Under a welding robot's wrist, this housing holds the drive that spins the torch; 400 a year. From the wrist's joint face, z = 0, and the torch axis, the wrist offers a face from y −46 to 62 with M5 threads at x ±18, y −34 and x ±23, y 2, and Ø4 dowels at x ±22, y −20. A reducer comes from below: flange Ø116 at z −48, spigot Ø92, six M4 on Ø106, and a Ø46 pulley up to z −13. A motor stands on top at y 37.2 (40 mm flange, Ø30 pilot, two M4 on Ø46 into a 3 mm nut plate) and drives the pulley by a belt between z −14 and −20. The motor must move 2 mm inward and 1 mm outward, and the belt must be reachable once all is built. An Ø18 cable passes on the axis, in an Ø27 tube that turns with the torch and ends at z −4. A gauge key sets the joint's zero; it needs a notch 4 mm wide and 2 mm deep in the lower face at +y, just outside the reducer's flange. Loads are 30 N·m of torque and 210 N·m of tipping.

Reducer, motor and dowels must all line up, so the housing is milled from aluminium plate, with the reducer's side cut first. It is a cup: an Ø92 bore for the reducer under a 7 mm deck, Ø118 outside to carry the Ø116 flange. On the deck's axis an Ø30 hole passes the cable in its tube.

The motor's pulley stands partly outside the bore's clear circle, so an Ø25 lobe opens the wall there for the belt. It ends 49.7 mm from the axis, and the reducer's flange covers it. The deck has slots with 3 mm of travel for the motor's pilot and screws. A 46 mm wide window in the far side lets a fitter guide and feel the belt; a recess round it takes a 3 mm lid.

Two round dowel holes would demand an exact 44 mm spacing. One is therefore a slot pointing at the other. Tipping asks about 2 kN of each screw in the more loaded pair, which M5 bears.

The model, in build123d:

```python
"""Output housing. Here z = 0 is the wrist's centre, so the wrist's joint face lies at z = -72."""

import math
from typing import NamedTuple
from build123d import *

CENTRE = (0, 0)
PITCH = {3: 0.5, 4: 0.7, 5: 0.8, 6: 1, 8: 1.25, 10: 1.5, 12: 1.75}
TAP_DRILL = {3: 2.5, 4: 3.3, 5: 4.2, 6: 5, 8: 6.8, 10: 8.5, 12: 10.2}
CLEAR = {3: 3.4, 4: 4.5, 5: 5.5, 6: 6.6, 8: 9, 10: 11}
COUNTERBORE = {3: 6.5, 4: 8, 5: 10, 6: 11, 8: 15, 10: 18}
CAP = "ISO4762"
SUNK = "ISO10642"
GRUB = "ISO4026"
DOWEL = "ISO2338"
LEAD_IN = 0.5
DRILL_POINT = 140


def polar(r, angle, at=CENTRE):
    return at[0] + r * math.cos(math.radians(angle)), at[1] + r * math.sin(math.radians(angle))


def ring(d, count, start=0, at=CENTRE):
    return [polar(d / 2, start + 360 * k / count, at) for k in range(count)]


class Bolts(NamedTuple):
    """Like screws or dowels: they bear at `seat` and enter the piece that holds them at `face`."""
    name: str
    kind: str
    size: int
    length: float
    axis: str
    spots: list
    seat: float
    face: float

    @property
    def way(self):
        return 1 if self.face > self.seat else -1

    @property
    def tip(self):
        return self.seat + self.way * self.length

    @property
    def thread_end(self):
        return self.tip + self.way * math.ceil(1.6 * PITCH[self.size])

    @property
    def drill_end(self):
        return self.tip + self.way * 2 if self.kind == DOWEL else self.thread_end + self.way * math.ceil(2 * PITCH[self.size])

    def shifted(self, u, v):
        return self._replace(spots=[(a + u, b + v) for a, b in self.spots])


class Seat(NamedTuple):
    """A bore with a lead-in at its mouth and a flat floor."""
    axis: str
    d: float
    mouth: float
    floor: float
    at: tuple = CENTRE
    lead: float = LEAD_IN


class Mark(NamedTuple):
    """Half of a joint's zero mark: a notch in a machined face, from the radius `r` out through its edge. At zero a gauge key enters both halves."""
    axis: str
    r: float
    angle: float
    face: float
    way: int
    at: tuple = CENTRE

    def place(self, out):
        return polar(self.r + out, self.angle, self.at)

    @property
    def floor(self):
        return self.face + self.way * MARK_DEPTH


class Servo(NamedTuple):
    """An AC servo motor with brake and absolute encoder; `plugs`: how far behind the flange its two sockets stand."""
    name: str
    rating: str
    flange: float
    pilot: float
    circle: float
    screw: int
    plate: float
    length: float
    cap: float
    shaft: float
    reach: float
    key: float
    end_screw: int
    plugs: tuple
    plug: float
    grams: int


class Pulley(NamedTuple):
    """An HTD pulley."""
    teeth: int
    pitch: int

    @property
    def d(self):
        return round(self.teeth * self.pitch / math.pi - {5: 1.144, 3: 0.762}[self.pitch], 2)

    @property
    def groove(self):
        return {5: 3, 3: 2}[self.pitch]

    @property
    def groove_circle(self):
        return self.d + self.groove - {5: 4.4, 3: 2.6}[self.pitch]


def belt_centres(small, large, length):
    rest = length - (small.teeth + large.teeth) * small.pitch / 2
    step = (large.teeth - small.teeth) * small.pitch / math.pi
    return round((rest + math.sqrt(rest ** 2 - 2 * step ** 2)) / 4, 1)


MARK_WIDTH, MARK_DEPTH, MARK_LENGTH = 4, 2, 20  # the zero mark's notch
J6_MOTOR = Servo("J6", "150 W 220 V 0.48 N m 3000 rpm (6000 top)", 40, 30, 46, 4, 6, 122, 0, 8, 20, 3, 3, (66, 78), 8, 800)
LID = 3
CHEEK_FAR = 62
CABLE_HOLE_D = 30
HOUSING_D, HOUSING, HOUSING_DECK, HOUSING_FACET, HOUSING_STEP = 118, (-72, -120), -79, (26, -60, CHEEK_FAR), (47, -76)
HOUSING_SCREWS = Bolts("Housing screw", CAP, 5, 16, "Z", [(18, -34), (-18, -34), (23, 2), (-23, 2)], HOUSING_DECK, HOUSING[0])
HOUSING_DOWELS = Bolts("Housing dowel", DOWEL, 4, 10, "Z", [(22, -20), (-22, -20)], HOUSING[0] - 4, HOUSING[0])
HOUSING_SLOT = (HOUSING_DOWELS.size + 0.02, 1)  # width, travel: the second dowel stands in a slot that points to the first
J6_PULLEYS = (Pulley(20, 3), Pulley(44, 3))
J6_BELT = 174
J6_MOTOR_AT = (0, belt_centres(*J6_PULLEYS, J6_BELT))
J6_TRAVEL = (2, 1)
J6_MOTOR_SCREWS = Bolts("J6 motor screw", CAP, 4, 16, "Z", ring(J6_MOTOR.circle, 2, 45, J6_MOTOR_AT), HOUSING[0] + J6_MOTOR.plate, HOUSING_DECK)
BELT_WINDOW, BELT_LID = (-23, 23, -102, HOUSING_DECK), (-26, 26, -114, -76)  # the belt is guided, felt and measured through the far side
BELT_LID_SCREWS = Bolts("Belt lid screw", SUNK, 3, 8, "Y", ring(24, 2, at=(0, -108)), HOUSING_FACET[2], HOUSING_FACET[2] - LID)
J6_FLANGE_UNDER = -134
J6_SPIGOT_D = 92
J6_CASE_SEAT = Seat("Z", J6_SPIGOT_D, HOUSING[1], HOUSING_DECK)
J6_CASE_SCREWS = Bolts("J6 case screw", CAP, 4, 20, "Z", ring(106, 6), J6_FLANGE_UNDER + 5, HOUSING[1])
J6_LOBE_D = 25
TOOL_FACE = -146
J6_MARKS = Mark("Z", 60.5, 90, HOUSING[1], 1), Mark("Z", 37.5, 90, TOOL_FACE, 1)
CUT = Mode.SUBTRACT
PLANES = {"X": Plane.YZ, "Y": Plane.XZ, "Z": Plane.XY}
WAYS = {"X": Vector(1, 0, 0), "Y": Vector(0, 1, 0), "Z": Vector(0, 0, 1)}


def point(axis, at, station):
    return {"X": (station, *at), "Y": (at[0], station, at[1]), "Z": (*at, station)}[axis]


def seated(axis, at, station, way=1, spin=0):
    """The place of something round whose own z runs along an axis."""
    return Plane(point(axis, at, station), x_dir=PLANES[axis].x_dir, z_dir=WAYS[axis] * way).location * Rot(0, 0, spin)


def tangents(circles):
    """The straight runs of a band laid anticlockwise round circles (u, v, radius); it passes inside those of negative radius."""
    runs = []
    for (u, v, r), (p, q, s) in zip(circles, circles[1:] + circles[:1]):
        out = math.degrees(math.atan2(q - v, p - u) - math.acos(max(-1, min(1, (r - s) / math.hypot(p - u, q - v)))))
        runs.append((polar(r, out, (u, v)), polar(s, out, (p, q)), out))
    return runs


def wrapped(circles, grow=0, at=CENTRE):
    """A sketch of arcs and their common tangents."""
    circles = [(u + at[0], v + at[1], max(r + grow, 0) if r >= 0 else r + grow) for u, v, r in circles]
    runs = tangents(circles)
    with BuildSketch() as sketch:
        with BuildLine():
            for (u, v, r), (_, come, before), (leave, arrive, after) in zip(circles, runs[-1:] + runs, runs):
                sweep = (after - before) % 360 if r > 0 else -((before - after) % 360)
                if r:
                    ThreePointArc(come, polar(r, before + sweep / 2, (u, v)), leave)
                if math.dist(leave, arrive) > 1e-4:
                    Line(leave, arrive)
        make_face()
    return sketch.sketch


def corners(points, grow=0, at=CENTRE):
    """A sketch through corners (u, v, radius), anticlockwise; grown or shrunk, it keeps a radius of 2 at least."""
    circles = []
    for a, (u, v, r), b in zip(points[-1:] + points, points, points[1:] + points[:1]):
        come, leave = Vector(u - a[0], v - a[1]).normalized(), Vector(b[0] - u, b[1] - v).normalized()
        side = 1 if come.cross(leave).Z > 0 else -1
        radius = max(r + side * grow, 2 if r else 0)
        centre = Vector(u, v) + (leave - come).normalized() * (radius - side * grow) / math.sqrt((1 + come.dot(leave)) / 2)
        circles.append((centre.X, centre.Y, side * radius))
    return wrapped(circles, at=at)


def oblong(u0, u1, v0, v1, r=0):
    (u0, u1), (v0, v1) = sorted((u0, u1)), sorted((v0, v1))
    return corners([(u1, v0, r), (u1, v1, r), (u0, v1, r), (u0, v0, r)])


def slots(spots, d, travel, angle=0):
    with BuildSketch() as sketch:
        with Locations(*spots):
            SlotCenterToCenter(travel, d, rotation=angle)
    return sketch.sketch


def pad(axis, sketch, a, b, taper=0, mode=Mode.ADD):
    """Extrudes a sketch from station a to b."""
    solid = extrude(sketch, abs(b - a), dir=(0, 0, 1), taper=taper, mode=Mode.PRIVATE)
    if (b - a) * PLANES[axis].z_dir.dot(WAYS[axis]) < 0:
        solid = solid.mirror(Plane.XY)
    add(solid.moved(Pos(point(axis, CENTRE, a)) * PLANES[axis].location), mode=mode)


def turned(axis, outside, inside=None, spots=(CENTRE,), mode=Mode.ADD):
    """Revolves what lies between two runs of (diameter, station) points."""
    inside = inside or [(0, outside[0][1]), (0, outside[-1][1])]
    profile = list(dict.fromkeys((d / 2, w) for d, w in outside + inside[::-1]))
    with BuildSketch() as sketch:
        Polygon(*profile, align=None)
    solid = revolve(sketch.sketch.rotate(Axis.X, 90), Axis.Z, mode=Mode.PRIVATE)
    with Locations(*[seated(axis, at, 0) for at in spots]):
        add(solid, mode=mode)


def rod(axis, d, a, b, spots=(CENTRE,), mode=Mode.ADD):
    turned(axis, [(d, a), (d, b)], spots=spots, mode=mode)


def drill(axis, d, a, b, spots=(CENTRE,)):
    rod(axis, d, a, b, spots, CUT)


def bore(*seats):
    for s in seats:
        way = math.copysign(s.lead, s.floor - s.mouth)
        turned(s.axis, [(s.d + 2 * s.lead, s.mouth), (s.d, s.mouth + way), (s.d, s.floor)], spots=[s.at], mode=CUT)


def notch(*marks):
    for mark in marks:
        pad(mark.axis, slots([mark.place(MARK_LENGTH / 2)], MARK_WIDTH, MARK_LENGTH, mark.angle), mark.face, mark.floor, mode=CUT)


def drill_point(d):
    return d / 2 / math.tan(math.radians(DRILL_POINT / 2))


def tap(bolts, through=None):
    """The threads that take these screws: blind, or through to a station."""
    start, core, way = bolts.seat - bolts.way * 4 if bolts.kind == GRUB else bolts.face, TAP_DRILL[bolts.size], bolts.way
    blind = lambda: [(bolts.size, bolts.thread_end), (core, bolts.thread_end), (core, bolts.drill_end), (0, bolts.drill_end + way * drill_point(core))]
    turned(bolts.axis, [(bolts.size, start)] + (blind() if through is None else [(bolts.size, through)]), spots=bolts.spots, mode=CUT)


def clear(bolts, counterbore=None, d=None, end=None):
    """The holes that these screws pass: countersunk for sunk heads, or counterbored from a station."""
    hole, head = CLEAR[bolts.size], 2.24 * bolts.size
    mouth = [(head, bolts.seat), (hole, bolts.seat + bolts.way * (head - hole) / 2)] if bolts.kind == SUNK else [(hole, bolts.seat)]
    if counterbore is not None:
        mouth = [(d or COUNTERBORE[bolts.size], counterbore), (d or COUNTERBORE[bolts.size], bolts.seat)] + mouth
    turned(bolts.axis, mouth + [(hole, bolts.face if end is None else end)], spots=bolts.spots, mode=CUT)


def housing_outline():
    """Round, with a flat land under each cheek of the wrist."""
    half, near, far = HOUSING_FACET
    lands = [(half - 4, far - 4, 4), (-half + 4, far - 4, 4), (-half + 4, near + 4, 4), (half - 4, near + 4, 4)]
    return wrapped([(0, 0, HOUSING_D / 2), lands[0], lands[1], (0, 0, HOUSING_D / 2), lands[2], lands[3]])


def j6_motor_slots():
    inward, outward = J6_TRAVEL
    slot = lambda spots, d: slots([(x, y + (outward - inward) / 2) for x, y in spots], d, inward + outward, 90)
    return slot([J6_MOTOR_AT], J6_MOTOR.pilot + 0.2), slot(J6_MOTOR_SCREWS.spots, CLEAR[4])


def belt_window():
    return oblong(*BELT_WINDOW, 3)


(half, step), far = HOUSING_STEP, HOUSING_FACET[2]
with BuildPart() as housing:
    pad("Z", housing_outline(), *HOUSING)
    for way in (-1, 1):
        pad("Z", oblong(way * half, way * HOUSING_D, -HOUSING_D, HOUSING_D), HOUSING[0], step, mode=CUT)
    bore(J6_CASE_SEAT)
    drill("Z", J6_LOBE_D, HOUSING[1], HOUSING_DECK, [J6_MOTOR_AT])
    drill("Z", CABLE_HOLE_D, HOUSING[0], HOUSING_DECK)
    for sketch in j6_motor_slots():
        pad("Z", sketch, HOUSING[0], HOUSING_DECK, mode=CUT)
    clear(HOUSING_SCREWS)
    drill("Z", HOUSING_DOWELS.size, HOUSING[0], HOUSING_DECK, HOUSING_DOWELS.spots[:1])
    pad("Z", slots(HOUSING_DOWELS.spots[1:], *HOUSING_SLOT), HOUSING[0], HOUSING_DECK, mode=CUT)
    tap(J6_CASE_SCREWS)
    pad("Y", oblong(-HOUSING_D, HOUSING_D, BELT_LID[2] - 0.3, BELT_LID[3] + 0.3), far, BELT_LID_SCREWS.face, mode=CUT)
    pad("Y", belt_window(), far, J6_MOTOR_AT[1], mode=CUT)
    tap(BELT_LID_SCREWS)
    notch(J6_MARKS[0])

result = housing.part
```
